A low guard hoop stands on the step of a driving simulator. Its two posts each need a base that can be unbolted. Datum: the post's axis, x along the step.

- Post: 35 mm square steel tube, 2 mm wall, welded on top.
- Step: 6 mm steel tread with 9 mm holes at x = ±36.
- Step's outer edge: 35 mm from the axis, across the step, folded to an outside radius of 12 mm.
- Load: a person leaning on one corner of the hoop brings up to 87 N m to the base below, tipping it across the step.
- The hoop is welded shut at its corners, so its air must be able to escape during welding.
- Painted with the hoop; indoor use.
- 20 a year.

A flat plate of S235, 100 × 50 × 6 mm, is enough, and the laser cuts outline and holes in one go.

It is 50 mm wide, so its edge stays 10 mm inside the step's. It tips about the edge of the step's flat, 23 mm from the screws, where 87 N m pulls with 3.8 kN, or 1.9 kN on each M8 screw. Between post and screw the plate is twisted by 44 N m, which gives about 80 MPa at 6 mm thickness.

The 9 mm holes at ±36 mm match the tread and leave 18.5 mm between post and screw axis, room for the weld and the screw's head. A third hole of the same size lies under the hollow post and lets hot air out while the hoop is welded. The corners are rounded to 8 mm.

CAD program (CadQuery, mm):

```python
"""Hoop foot."""

import cadquery as cq

CLEAR = {3: 3.4, 4: 4.5, 5: 5.5, 6: 6.6, 8: 9, 10: 11, 12: 13}
HOOP_FOOT_L, HOOP_FOOT_W, HOOP_FOOT_T, HOOP_BOLT = 100, 50, 6, 36

foot = (
    cq.Workplane("XY")
    .box(HOOP_FOOT_L, HOOP_FOOT_W, HOOP_FOOT_T, centered=(True, True, False))
    .edges("|Z")
    .fillet(8)
    .faces(">Z")
    .workplane(origin=(0, 0, HOOP_FOOT_T))
    .pushPoints([(-HOOP_BOLT, 0), (0, 0), (HOOP_BOLT, 0)])
    .hole(CLEAR[8])
)

result = foot
```
